- Sloping strut that steadies the left leg of a mower's rear hoop from behind.
- Datum: floor under the sprocket axis; x ahead, y left, z up.
- Lower end: joins the top of a 35 mm square post whose centre line ends at (-56, 306, 441). The post leans inward by 18 degrees.
- Upper end: meets the rear face of the hoop's 35 mm square leg, on a line aimed at (269, 244, 600) on the leg's centre line. That centre line runs from (265, 267, 560) to (279, 193, 685.5).
- A side bow is screwed to the strut's inner face with two M6 screws, 70 and 270 mm from the lower end. Their 5 mm high nuts are welded to that face, and the screw ends stand 2 mm past them.
- Load: 3.5 kN along the strut if the mower leans on its hoop.
- Outdoors, painted.
- One per machine, 120 a year.

Both neighbours are 35 mm square tube, so I use the same section with a 3 mm wall in S235. It meets the post face to face, and one stock size serves. At about 370 mm² the 3.5 kN load gives 9 MPa; the section is chosen for the joints, not for strength.

The piece is sawn to length, about 347 mm on its centre line. The lower cut is a mitre that halves the 62-degree turn from the post, so the two tube ends match all round for welding. The upper cut lies flat against the leg's rear face, about 33 degrees off square. Neither end needs a gusset or coping.

Two 6.6 mm holes go through the inner wall only, at 70 and 270 mm. They give the ends of the bow's screws somewhere to go behind the welded nuts.

CAD program (FreeCAD, mm):

```python
"""Brace left.

Drawn in its own coordinates, not from the brief's datum: the origin is the lower end of its centre line, x runs up along the strut, and z points out of its outer face.
"""

import FreeCAD as App
import Part
from FreeCAD import Vector

CLEAR = {3: 3.4, 4: 4.5, 5: 5.5, 6: 6.6, 8: 9, 10: 11, 12: 13.5, 14: 15.5, 16: 17.5}  # clearance holes
LEDGE_Z = 375
TUBE, TUBE_WALL, FOOT_T = 35, 3, 5
FLANK_Y = 292
FLANK_Z = 540
FLANK_LEAN = 18
HOOP_KNEE, HOOP_TOP = (265, 560), (279, 193, 703)
BRACE_POST, BRACE_TOP_Z = (-56, 441), 600
BOW_SCREWS = (70, 270)
RIGHT = Vector(0, -1, 0)
AHEAD = Vector(1, 0, 0)


def across(v):
    return Vector(v.x, -v.y, v.z)


def mitre(a, b, c):
    return ((b - a).normalize() + (c - b).normalize()).normalize()


def bar(x, length, size, radius):
    """Square bar along x, centred on the axis, with rounded long edges."""
    box = Part.makeBox(length, size, size, Vector(x, -size / 2, -size / 2))
    return box.makeFillet(radius, [e for e in box.Edges if e.BoundBox.XLength > length / 2])


def half_space(x, normal, size):
    """A large block on the side of a saw cut that its normal points to."""
    block = Part.makeBox(size, size, size, Vector(-size / 2, -size / 2, 0))
    block.Placement = App.Placement(Vector(x, 0, 0), App.Rotation(Vector(0, 0, 1), normal))
    return block


def sawn(start, end, up, start_cut, end_cut, spots=(), d=6):
    """Box tube along x; holes of diameter d at spots (x, y, +1 or -1 for the top or bottom face)."""
    length = (end - start).Length
    x_dir = (end - start).normalize()
    z_dir = (up - x_dir * up.dot(x_dir)).normalize()
    y_dir = z_dir.cross(x_dir)

    # The two saw cuts in the member's own coordinates, both facing along it.
    normals = []
    for n in (start_cut, end_cut):
        local = Vector(n.dot(x_dir), n.dot(y_dir), n.dot(z_dir))
        normals.append(local if local.x > 0 else local * -1)

    outer = bar(-2 * TUBE, length + 4 * TUBE, TUBE, 1.5 * TUBE_WALL)
    inner = bar(-2 * TUBE, length + 4 * TUBE, TUBE - 2 * TUBE_WALL, 0.5 * TUBE_WALL)
    tube = outer.cut(inner)
    tube = tube.cut(half_space(0, normals[0] * -1, 8 * TUBE))
    tube = tube.cut(half_space(length, normals[1], 8 * TUBE))
    for x, y, face in spots:
        tube = tube.cut(Part.makeCylinder(d / 2, TUBE_WALL + 1, Vector(x, y, face * TUBE / 2), Vector(0, 0, -face)))
    return tube


FLANK_ORIGIN = Vector(0, -FLANK_Y, FLANK_Z)
FLANK_NORMAL = App.Rotation(Vector(1, 0, 0), -FLANK_LEAN).multVec(RIGHT)
FOOT_TOP = LEDGE_Z + FOOT_T


def on_flank(x, z):
    """A point on the centre line of a tube whose outer face lies in the flank."""
    inner = FLANK_ORIGIN - FLANK_NORMAL * (TUBE / 2)
    y = (inner - Vector(x, 0, z)).dot(FLANK_NORMAL) / FLANK_NORMAL.y
    return Vector(x, y, z)


def brace_member():
    """The brace's centre line, its outward direction, and the normals of its two saw cuts."""
    knee = on_flank(*HOOP_KNEE)
    corner = Vector(HOOP_TOP[0], -HOOP_TOP[1], HOOP_TOP[2] - TUBE / 2)
    base, elbow = on_flank(BRACE_POST[0], FOOT_TOP), on_flank(*BRACE_POST)
    aim_at = knee + (corner - knee) * ((BRACE_TOP_Z - knee.z) / (corner.z - knee.z))
    along = (corner - knee).normalize()
    face = AHEAD.cross(along).normalize().cross(along)
    way = (aim_at - elbow).normalize()
    end = aim_at - way * (TUBE / 2 / abs(way.dot(face)))
    return elbow, end, FLANK_NORMAL, mitre(base, elbow, aim_at), face


BRACE = brace_member()
BRACE_HOLES = [(x, 0, -1) for x in BOW_SCREWS]


def make_brace_left():
    return sawn(*[across(v) for v in BRACE], spots=BRACE_HOLES, d=CLEAR[6])


result = make_brace_left()
Part.show(result)
```
